This is the shaft end for the undriven side of a flail rotor, 300 a year. The rotor's body is a steel tube, 65 mm outside and 55 inside, and it turns at up to 3,600 rpm.

Measure outward from the tube's end. A backing plate with a 69 mm hole starts at 7.2 mm. The side plate lies from 12 to 16.8 mm, and the rotor is lifted into it through a slot 36 mm wide. The bearing's inner ring, bored 25, runs from 18.5 to 52.6 mm and is held on the shaft by grub screws.

The other end's bearing fixes the rotor lengthwise. The welded parts may stray by up to 2 mm, and this end must allow for it. If an outer knife is lost, the bearing sees 2.4 kN that turns with the rotor. Both bearing seats must run true to each other.

Welding pulls a shaft end out of line, so the order of work comes first: turn the stub from S235 bar with stock on the journal, weld it into the tube, then grind the journal between centres. That is why its end has a centre hole.

A plug 54.7 mm across and 15 long lines it up in the 55 mm bore. A 65 mm flange, 5 thick, meets the tube's end for the weld and stays 2.2 mm clear of the backing plate. The next step is 32 mm, which passes the 36 mm slot.

That step ends at 16.5 mm, 2 mm short of the bearing ring, so the rotor can float. The 25 mm journal runs on 2 mm past the ring. With 2.4 kN at mid-ring, 19 mm from the step, it sees 46 N m, or 30 MPa.

CAD program (build123d, mm):

```python
"""Idle stub."""

import math
from build123d import *

PLATE = 4.76
EDGE = 0.5  # chamfer on turned edges
SHAFT_D = 25
CHEEK_Y = 248
CHEEK_OUT = CHEEK_Y + PLATE
TUBE_D, TUBE_WALL, TUBE_HALF = 65, 5, 236
STUB_PLUG, STUB_FLANGE, STUB_SHOULDER_D, STUB_FLOAT = 15, 5, 32, 2
CENTRE_HOLE = (4, 3.5)  # mouth and depth
UCF_RING_FROM = 1.7
UCF_RING_L = 34.1


def outline(*corners, on=Plane.XZ):
    """A flat face through corners (u, v) or (u, v, radius)."""
    points, edges, ends = [Vector(*c[:2]) for c in corners], [], []
    for k, (corner, here) in enumerate(zip(corners, points)):
        back, ahead = (points[k - 1] - here).normalized(), (points[(k + 1) % len(points)] - here).normalized()
        radius, half = (corner[2] if len(corner) > 2 else 0), math.acos(max(-1, min(1, back.dot(ahead)))) / 2
        ends.append((here + back * (radius / math.tan(half)), here + ahead * (radius / math.tan(half))))
        if radius:
            edges.append(Edge.make_three_point_arc(ends[-1][0], here + (back + ahead).normalized() * (radius / math.sin(half) - radius), ends[-1][1]))
    edges += [Edge.make_line(a[1], b[0]) for a, b in zip(ends, ends[1:] + ends[:1]) if (a[1] - b[0]).length > 1e-6]
    face = Face(Wire.combine(edges)[0])
    return on * (face if face.normal_at().Z > 0 else -face)


def chamfered(profile):
    """A turned profile of (diameter, z) or (diameter, z, chamfer), with its chamfers written out."""
    points = []
    for k, (d, z, *size) in enumerate(profile):
        for near in (profile[k - 1], profile[(k + 1) % len(profile)]) if size else ():
            way = Vector((near[0] - d) / 2, near[1] - z).normalized() * size[0]
            points.append((d + 2 * way.X, z + way.Y))
        points += [] if size else [(d, z)]
    return points


def half_section(profile):
    """The sketch that is revolved about z."""
    return outline(*[(d / 2, z) for d, z in chamfered(profile)])


STUB_SHOULDER = CHEEK_OUT + UCF_RING_FROM - TUBE_HALF


def stub(length, play=0, stock=0):
    """The profile of a rotor stub; z = 0 at the tube's end. Only the drive stub's shoulder locates the rotor.
    It is turned with so much stock on journal and shoulder, which are ground between centres after welding."""
    plug, shoulder, journal = TUBE_D - 2 * TUBE_WALL - 0.3, STUB_SHOULDER - play + stock / 3, SHAFT_D + 2 * stock
    return [(0, -STUB_PLUG), (plug, -STUB_PLUG, 1), (plug, 0), (TUBE_D, 0), (TUBE_D, STUB_FLANGE, EDGE), (STUB_SHOULDER_D, STUB_FLANGE),
            (STUB_SHOULDER_D, shoulder, EDGE), (journal, shoulder), (journal, length, 1 + stock), (CENTRE_HOLE[0], length),
            (0, length - CENTRE_HOLE[1])]


IDLE_STUB_L = STUB_SHOULDER + UCF_RING_L + 2

with BuildPart() as shaft:
    revolve(half_section(stub(IDLE_STUB_L, STUB_FLOAT)), Axis.Z)

result = shaft.part
```
